- One of two supports that hold an exoskeleton on its stand by the two rear tubes of its hip frame. The tubes are lowered in from above and lifted out again.
- Datum: centre of the lower tube. Both tubes are 25 mm in diameter; the upper one lies 32 mm higher, on a line that leans 3° forward.
- Below: the mast's steel head plate, its top 37.5 mm under the datum, reaching from 28 mm behind to 18 mm ahead. Permanent joint.
- Above: a keeper bar that swings across the opening on an M5×16 screw. Its seat is 45.3 mm up the leaning line and 19.5 mm behind it; the bar is 6 mm thick.
- Sideways: a frame clamp begins 6.5 mm from this part's mid-plane.
- Load: 200 N down, about 100 mm ahead of the tubes, so 20 N m tips them forward.
- Made four a year.

An open-topped slot lets both tubes drop in together. It is 25.8 mm wide, 0.8 mm over the tube, and is cut at 3° to match the frame's lean. The load takes up this play, 0.8 mm over the 32 mm between the tubes, and so tips the frame up to 1.4° further.

The upper tube tips against the front prong; 20 N m / 308 mm³ bends its root to 65 MPa. So the keeper's screw sets the thickness. Its M5 thread runs 12 mm down inside the rear prong, and 10 mm of plate leaves 2.5 mm of metal on either side of it. The same 10 mm stays 1.5 mm clear of the neighbouring clamp. The prongs are 13.6 mm wide, and 25 mm of plate remains under the lower tube.

The prongs end 0.8 mm above the upper tube, so the keeper closes without pressing on it.

The shape is flat, so it is laser-cut from S355 plate, drilled and tapped from the top, and welded to the head plate.

The model, in CadQuery:

```python
"""Fork. Takes both rear tubes; the origin is the middle of the lower one, x points forward and y up."""

import cadquery as cq

HIP_HEIGHT = 1113
LEAN = 3  # of the hip frame on the stand
PITCH = {3: 0.5, 4: 0.7, 5: 0.8, 6: 1, 8: 1.25}
TUBE_D = 25
TUBE_PITCH = 32
TUBE_Z = 174
REAR_X = -128
MAST_ENDS = (945, 1232)
CRADLE = (46, 150, 8)
FORK_T = 10
PRONG = 14
FORK_PLAY = 0.8
KEEPER_AT = (-(TUBE_D + PRONG) / 2, TUBE_PITCH + TUBE_D / 2 + FORK_PLAY)


def holes(body, face, places, d, depth):
    return body.copyWorkplane(cq.Workplane(face)).pushPoints(places).hole(d, depth)


def blind_threads(body, face, places, size, depth):
    body = holes(body, face, places, size, depth)
    return holes(body, face, places, size - PITCH[size], depth + 3 * PITCH[size])


TUBES = (-TUBE_PITCH / 2, TUBE_PITCH / 2)
FRAME = cq.Location((0, 0, HIP_HEIGHT), (0, LEAN, 0))
LOWER_TUBE = (FRAME * cq.Location((REAR_X, 0, TUBE_Z + TUBES[0]))).toTuple()[0]
KEEPER_SEAT = cq.Plane(origin=(*KEEPER_AT, 0), xDir=(1, 0, 0), normal=(0, 1, 0))

drop = LOWER_TUBE[2] - MAST_ENDS[1] - CRADLE[2]
slot_w = TUBE_D + FORK_PLAY
slot = (
    cq.Workplane("XY")
    .center(0, TUBE_PITCH + FORK_PLAY / 2)
    .slot2D(2 * TUBE_PITCH + slot_w, slot_w, 90)
    .extrude(FORK_T, both=True)
)
fork = (
    cq.Workplane("XY")
    .box(TUBE_D + 2 * PRONG, 2 * KEEPER_AT[1], FORK_T)
    .edges("|Z")
    .fillet(1)
    .cut(slot)
)
fork = blind_threads(fork, KEEPER_SEAT, [(0, 0)], 5, 12)

below = cq.Workplane("XZ", origin=(0, -drop, 0)).rect(100, 4 * FORK_T).extrude(50)
fork = fork.rotate((0, 0, 0), (0, 0, 1), -LEAN).cut(below)

result = fork
```
